The floor of a 52 kg battery cabinet carries everything above it; 3,000 are needed a year. Sizes run from the centre line (x), the front wall's outer face (y) and the base's underside (z), in mm. The end walls' inner faces are at y 1.2 and 472.8, with M4 screws at x ±70, z 8.5. The cover's inner faces are at x ±92.5, with M3 screws at y 26, 235 and 444, z 7. Feet take M4 screws from below at x ±73, y 50 and 420. A partition needs M4 studs at x 6.5, y 50, 235 and 420, and an M6 earth stud stands at x 48.5, y 380. Three clamping straps, with outer faces at x -91 and lower ends at z 10, push outwards with 45 N each and must be caught. Live blades at x -85, from z 22 up, need 5 mm to steel. Batteries stand directly on the right half.

The base is a pan of 1.5 mm galvanised steel, punched and bent, with a flange on all four sides. The side flanges are 20 high, so they overlap the straps' ends by 10 and still stop 2 below the live blades. That leaves 6.3 between blade and steel. The end flanges are 13.5 high.

The side flanges also stiffen the floor between the feet. Half the weight, 255 N over 370 mm, bends one side by about 0.3 mm (5WL³/384EI, I about 2,500 mm⁴).

Screws bite in collars drawn 1.2 out of the sheet, which gives M4 at least 3.4 turns without loose nuts. Those for the feet are drawn downwards, so the floor stays flat under the batteries. The partition and earth studs press into plain holes of 4 and 6. The side flanges run right into the corners, and the bends have a 1.2 inside radius.

CAD program (FreeCAD, mm):

```python
"""Base."""

import FreeCAD as App
import Part
from FreeCAD import Vector

WIDTH = 187
CASE_L = 475
FOOT_X = 73
FOOT_YS = (50, 420)
COVER_T, WALL_T, PAN_T, BEND_R = 1, 1.2, 1.5, 1.2
BEND_SHARE = 0.8  # thicker sheet is bent on this share of its thickness
COLLAR_H = 1.2  # drawn and tapped collars: with the sheet, 3.4 turns of M4 or more, which bear more than a class 4.8 screw
M3 = 3
M4 = 4
SIDES = (-1, 1)
INNER_X = WIDTH / 2 - COVER_T
PANEL_Y = CASE_L - COVER_T  # outer face of the rear panel
FRONT_Y, REAR_Y = WALL_T, PANEL_Y - WALL_T  # inner faces of the two walls
COVER_SCREW_YS, COVER_SCREW_UP = (26, 235, 444), 7
BATTERY_H = 94
STRAP_T = 3
STRAP_X = INNER_X - PAN_T - STRAP_T
FILM_T = 0.25
PAD_SQUEEZED = 8.75
LID_X = FILM_T + PAD_SQUEEZED - STRAP_X
PARTITION_X = LID_X + BATTERY_H
RETAINER_T = 2
BASE_H = 20
PAN_H = 13.5
PAN_SCREW_UP = 8.5
PAN_SCREW_X = 70
BASE = ((-INNER_X, INNER_X), BASE_H, (-PAN_SCREW_X, PAN_SCREW_X))  # a pan's sides, its height, and its screws in the walls
PAN_SIDE_YS = (FRONT_Y + PAN_T + BEND_R, REAR_Y - PAN_T - BEND_R)  # the side flanges run right into the corners
PARTITION_SCREW_X = PARTITION_X - 8.5
TAB_YS = (50, 235, 420)
STUD_D = 6
STUD_X = 48.5
STUD_Y = 380
X, Y, Z = Vector(1, 0, 0), Vector(0, 1, 0), Vector(0, 0, 1)


def bend_radius(t):
    return max(BEND_R, BEND_SHARE * t)


def rounded_block(low, high, way, radius):
    """Block between two corners, its bottom edges along way rounded."""
    size = high - low
    block = Part.makeBox(size.x, size.y, size.z, low)
    edges = [
        e for e in block.Edges
        if e.BoundBox.ZMax < low.z + 0.01 and abs(e.tangentAt(e.FirstParameter).dot(way)) > 0.99
    ]
    return block.makeFillet(radius, edges)


def folded(t, way, low, high):
    """Sheet t thick, bent to a channel along way that is open at the top and fills the box from low to high."""
    across = X + Y - way
    outside = rounded_block(low, high, way, bend_radius(t) + t)
    inside = rounded_block(low + across * t + Z * t - way, high - across * t + Z + way, way, bend_radius(t))
    return outside.cut(inside)


def collars(body, way, points, d, t):
    """Tapped collars, drawn up along way out of the face that the points lie on."""
    body = body.fuse([Part.makeCylinder((d + t) / 2, COLLAR_H, p, way) for p in points])
    return body.cut([Part.makeCylinder(d / 2, 2 * t + 0.2, p - way * (t + 0.1), way) for p in points])


def holes(body, places, d):
    return body.cut([
        Part.makeCylinder(d / 2, 2 * RETAINER_T + 0.2, Vector(x, y, -RETAINER_T - 0.1)) for x, y in places
    ])


FEET = [Vector(s * FOOT_X, y, 0) for y in FOOT_YS for s in SIDES]
FLOOR_STUDS = [(PARTITION_SCREW_X, y) for y in TAB_YS]


def make_pan(sides, height, screw_xs):
    """A pan with a flange on all four sides and screw collars in the end flanges; z = 0 is the underside."""
    (left, right), corner = sides, PAN_T + BEND_R
    side_start, side_end = PAN_SIDE_YS
    pan = folded(PAN_T, Y, Vector(left, side_start, 0), Vector(right, side_end, height))
    pan = pan.fuse(folded(PAN_T, X, Vector(left + corner, FRONT_Y, 0), Vector(right - corner, REAR_Y, PAN_H)))
    pan = pan.removeSplitter()
    for way, y in ((Y, FRONT_Y + PAN_T), (-Y, REAR_Y - PAN_T)):
        pan = collars(pan, way, [Vector(x, y, PAN_SCREW_UP) for x in screw_xs], M4, PAN_T)
    return pan


base = make_pan(*BASE)
base = collars(base, -Z, FEET, M4, PAN_T)
for s in SIDES:
    points = [Vector(s * (INNER_X - PAN_T), y, COVER_SCREW_UP) for y in COVER_SCREW_YS]
    base = collars(base, X * -s, points, M3, PAN_T)
base = holes(base, [(STUD_X, STUD_Y)], STUD_D)
base = holes(base, FLOOR_STUDS, M4)

result = base.removeSplitter()
Part.show(result)
```
